At the nozzle end of a motor-driven cartridge gun, a ring has to hold the cartridge's 50 mm shoulder while the spout passes through. Take the plunger's axis and the front face of the cradle as datum. The shoulder seats 5.5 mm ahead of that face. A steel plate with its rear face 8.5 mm ahead backs the ring; it is 50 mm across with a 38 mm hole, and has ears 13 mm wide reaching to two M6 tie rods, 31 mm to each side, with fillets of 6 mm radius where the ears leave the disc. The cradle's trough is 51 mm wide inside, and its lips end 7.5 mm above the axis. The cartridge can press with 5.6 kN in a stall. If there is none, the plunger's 42 mm head arrives up to 4.5 mm off centre, led by a nose 34.5 mm across, and must centre itself and stop here under the same thrust. 20,000 a year are needed.

The plate is the beam here, so the ring only has to centre things and pass on pressure. That allows an injection moulding in PA6-GF30. A 3 mm wall lies between cartridge and plate. The shoulder bears on it between 44 and 50 mm diameter, 443 mm², so a stall gives 13 MPa.

The plate lies in a recess 1.5 mm deep, which centres it and runs out over the lugs for its ears. Behind the wall, a bore of about 51 mm takes the cartridge. Above the cradle's lips the hoop reaches 3 mm further back, with 0.2 mm of play over them.

A 45 degree cone narrows from 44 to 40 mm. The nose arriving 4.5 mm off centre reaches out to 21.75 mm, just inside the cone's 22 mm radius, so it slides in. The head then stops on a narrow band of this cone, which is the ring's hardest load and has to be tested.

CAD program (OpenSCAD, mm):

```openscad
// Front ring. Z runs rearward from its front face, which lies 10 mm ahead of the cradle's; Y is up.

$fn = 192;

DRAFT = 1;
FINE_DRAFT = 0.75;  // the tie rods' holes
PLAY = 0.2;  // over the cradle's lips
BAY_R = 25.5;
LIP_H = 7.5;
TIE_X = 31;
TIE_HOLE = 6.4;
RING_R = 28;
RING_L = 10;
HOOP_L = 13;
NOZZLE_D = 40;
LUG_R = 6.5;
RING_WALL = 4.5;
RING_CONE = 2;  // the cone centres the head when it is run to the end without a cartridge
CREST_H = 29.5;
CREST_RIB_ANGLE = 15;
CREST_RIB_W = 2.5;
CREST_RIB_L = 7.5;
FRONT_PLATE_OD = 50;
PLATE_SUNK = 1.5;
RIB = 1.6;
TIES = [[-TIE_X, 0], [TIE_X, 0]];
eps = 0.01;

module rearward(z) {
    translate([0, 0, z]) children();
}

module forward(z) {
    translate([0, 0, z]) mirror([0, 0, 1]) children();
}

module drafted_disc(r, length, taper) {
    cylinder(h = length, r1 = r, r2 = r - length * tan(taper));
}

module drafted_rect(size, length, taper) {
    inset = 2 * length * tan(taper);
    linear_extrude(length, scale = [1 - inset / size[0], 1 - inset / size[1]])
        square(size, center = true);
}

// Corners where a bar leaves a disc; the draft rounds them more and more
module necks(r, half_width, length, taper) {
    neck_x = sqrt(r * r - half_width * half_width);
    for (angle = [0, 180])
        rotate(angle)
            difference() {
                linear_extrude(length)
                    polygon([[0, 0], [neck_x, -half_width], [neck_x, half_width]]);
                for (y = [-half_width, half_width])
                    translate([neck_x, y, 0])
                        cylinder(h = length + eps, r1 = 0, r2 = (length + eps) * tan(taper));
            }
}

// Cored holes that narrow away from the plane.
module bore(places, d, length, taper = 0) {
    for (place = places)
        translate([place[0], place[1], -eps])
            drafted_disc(d / 2 + eps * tan(taper), length + eps, taper);
}

// Centres the front plate, and runs out over both lugs
module plate_recess() {
    r = FRONT_PLATE_OD / 2 + 0.3;
    width = 2 * LUG_R + 8;
    depth = PLATE_SUNK + eps;
    rearward(-eps) {
        drafted_disc(r, depth, 4);
        drafted_rect([6 * TIE_X, width], depth, 4);
        necks(r, width / 2, depth, 4);
    }
}

module lugs() {
    hull()
        for (place = TIES)
            translate(place) drafted_disc(LUG_R, RING_L, DRAFT);
    necks(RING_R, LUG_R, RING_L, DRAFT);
}

// the hoop reaches on over the cradle's lips
module ring_and_hoop() {
    hoop_y = LIP_H + PLAY;
    top = HOOP_L + eps;
    difference() {
        drafted_disc(RING_R, HOOP_L, DRAFT);
        rotate([90, 0, 90])
            linear_extrude(2 * RING_R + 2, center = true)
                polygon([
                    [-RING_R - 1, RING_L],
                    [hoop_y, RING_L],
                    [hoop_y + (top - RING_L) * tan(DRAFT), top],
                    [-RING_R - 1, top]
                ]);
    }
}

// crest, with three grip ribs behind it
module crest() {
    translate([0, CREST_H - 24, 0]) drafted_disc(24, RIB, 3);
    for (angle = [-CREST_RIB_ANGLE, 0, CREST_RIB_ANGLE])
        rotate(angle)
            translate([0, CREST_H - 0.5 - 3 / 2, 1])
                drafted_rect([CREST_RIB_W, 3], CREST_RIB_L - 1, 2);
}

difference() {
    union() {
        ring_and_hoop();
        lugs();
        crest();
    }
    plate_recess();
    forward(HOOP_L) bore([[0, 0]], 2 * BAY_R + 0.3, HOOP_L - RING_WALL, DRAFT);
    rearward(0) bore([[0, 0]], NOZZLE_D, RING_WALL);
    forward(RING_WALL) bore([[0, 0]], NOZZLE_D + 2 * RING_CONE, RING_CONE, 45);
    forward(RING_L) bore(TIES, TIE_HOLE + 0.3, RING_L, FINE_DRAFT);
}
```
